A switch rotor hangs between two arms, one at each end, and the upper arm also drives it. Both ends should take the same part: 4,000 a year for 2,000 switches.

Take the rotor axis as datum, and measure outward from the rotor's middle. A 10 mm post stands on the axis. A spacer on it ends 139 mm out, and a cam turns from 142.2. The rotor's flat face lies 42.5 mm from the axis, with M5 screws 120 mm out and 10 mm to either side of centre. Between them stands a fixed plate, 130 to 133 mm out, with an arc slot open from radius 41.2 to 52.2.

The cam's 8 mm pin runs at radius 40. It turns 100 degrees while the rotor turns 38, and its free travel is centred opposite the rotor's face. At ON the spring's torque is 269 N x 40 mm = 10.8 N m. The spring throws the cam from dead centre, and the pin meets the arm 7 degrees later in closing and 17 in opening. Pivots are greased.

The arm has to join a rotor inside a fixed plate to a cam outside it. I make it a flat lever with one tab bent inward through the plate's slot: 3 mm S355MC, laser cut, bent once and zinc plated. This cold-forming grade bears the bend's inner radius of 3 mm.

The tab's inner face lies on the rotor at 42.5 mm. At 36 mm wide its outer corners run at radius 48.9, which leaves 3.3 mm to the slot's outer edge and 1.3 mm at the inner. Two 5.5 mm holes take the rotor's screws.

The cam turns 62 degrees more than the rotor, so its pin runs in an arc slot with exactly that free travel, 8.6 mm wide for the 8 mm pin. Each slot end pushes in one direction. The pin bears with 10.8 / 0.04 = 270 N, or 11 MPa on 8 x 3 mm. That is the load at rest. The thrown cam strikes the slot's ends harder, most of all in opening, and no sum here covers that blow: a sample must be snapped through the switch's rated operations, and its slot, pin and tab checked, before release. The head of the arm widens round the slot and leaves at least 7 mm of steel outside it.

The axis hole is 10.3 mm. At the lower end the slot stays empty, which costs less than a second part.

The part in build123d (millimetres):

```python
"""Rotor arm. One is bolted to each end of the rotor as its bearing; the upper one's slot takes the cam's pin.

The origin is on the rotor's axis at the arm's inner face, 139 mm out from the rotor's middle; z points outward, x to the rotor's flat face."""

from math import cos, degrees, radians, sin
from build123d import *

PLATE = 3
CLEAR5 = 5.5
PIN = 8
POST_HOLE = 10.3
O = Location()


def polar(r, angle, about=(0, 0)):
    return about[0] + r * cos(radians(angle)), about[1] + r * sin(radians(angle))


CAM_THROW = 100
ROTOR_THROW = 38
ROTOR_PLAY = CAM_THROW - ROTOR_THROW
SPACER = 6
PAN_HALF = 130
ARM_A, CAM_A, CRANK_A = (PAN_HALF + PLATE + SPACER + k * (PLATE + 0.2) for k in range(3))
ARM_R = 40
ROTOR_R = 36
ROTOR_T = 13
ROTOR_FACE = ROTOR_R + ROTOR_T / 2
ROTOR_BOLTS = [(v, a) for a in (120, -120) for v in (-10, 10)]


def rect(x0, y0, x1, y1, r=0):
    return [(x0, y0, r), (x1, y0, r), (x1, y1, r), (x0, y1, r)]


def tongue(x0, x1, length, r=0):
    return [(x0, 0), (x1, 0), (x1, length, r), (x0, length, r)]


def pad(place, amount, outline, holes=(), taper=0, mode=Mode.ADD):
    """Extrudes an outline of (x, y) or (x, y, corner radius), with holes (x, y, d)."""
    with BuildSketch() as sketch:
        Polygon(*[p[:2] for p in outline], align=None)
        for x, y, r in (p for p in outline if any(p[2:])):
            fillet(sketch.vertices().sort_by_distance((x, y, 0))[0], r)
        for x, y, d in holes:
            with Locations((x, y)):
                Circle(d / 2, mode=Mode.SUBTRACT)
    extrude(place * sketch.face(), amount, dir=Plane(place).z_dir, taper=taper, mode=mode)


def flange(place, turn, at, angle, t, outline, holes=(), r=None):
    """Bends a flange off the edge y = at of the turned sheet, along the outline's first side, and returns its place."""
    centre = t + (r or t) if angle > 0 else -(r or t)
    axis = place * Rot(Z=turn) * Pos(0, at, centre)
    root = Wire.make_polygon([(x, 0, z - centre) for x, z, _ in rect(outline[0][0], 0, outline[1][0], t)])
    revolve(axis * Face(root), Axis(axis.position, Plane(axis).x_dir * angle), abs(angle))
    place = axis * Rot(X=angle) * Pos(0, 0, -centre)
    pad(place, t, outline, holes)
    return place


def arc(r, start, sweep):
    return Edge.make_three_point_arc(*[polar(r, start + sweep * k / 2) for k in range(3)])


def arc_slot(r, start, sweep, d, slack=0, place=O):
    """Lets a pin of d run through sweep, with slack to each side."""
    short = degrees(slack / r)
    with BuildSketch() as sketch:
        SlotArc(arc(r, start + short, sweep - 2 * short), d + 2 * slack)
    extrude(place * sketch.sketch, PLATE, dir=(0, 0, 1), mode=Mode.SUBTRACT)


w, edge, bolts = 18, ROTOR_FACE - PLATE, ARM_A - PLATE - ROTOR_BOLTS[0][1]
half = [(edge, w), (-10, w, 10), (-36, 40, 10), (-ARM_R - 12, 14, 30)]
with BuildPart() as p:
    pad(O, PLATE, half + [(x, -y, *r) for x, y, *r in reversed(half)], [(0, 0, POST_HOLE)])
    arc_slot(ARM_R, 180 - ROTOR_PLAY / 2, ROTOR_PLAY, PIN, 0.3)
    flange(O, -90, edge, -90, PLATE, tongue(-w, w, bolts + 7, 3), [(v, bolts, CLEAR5) for v, _ in ROTOR_BOLTS[:2]])

result = p.part
```
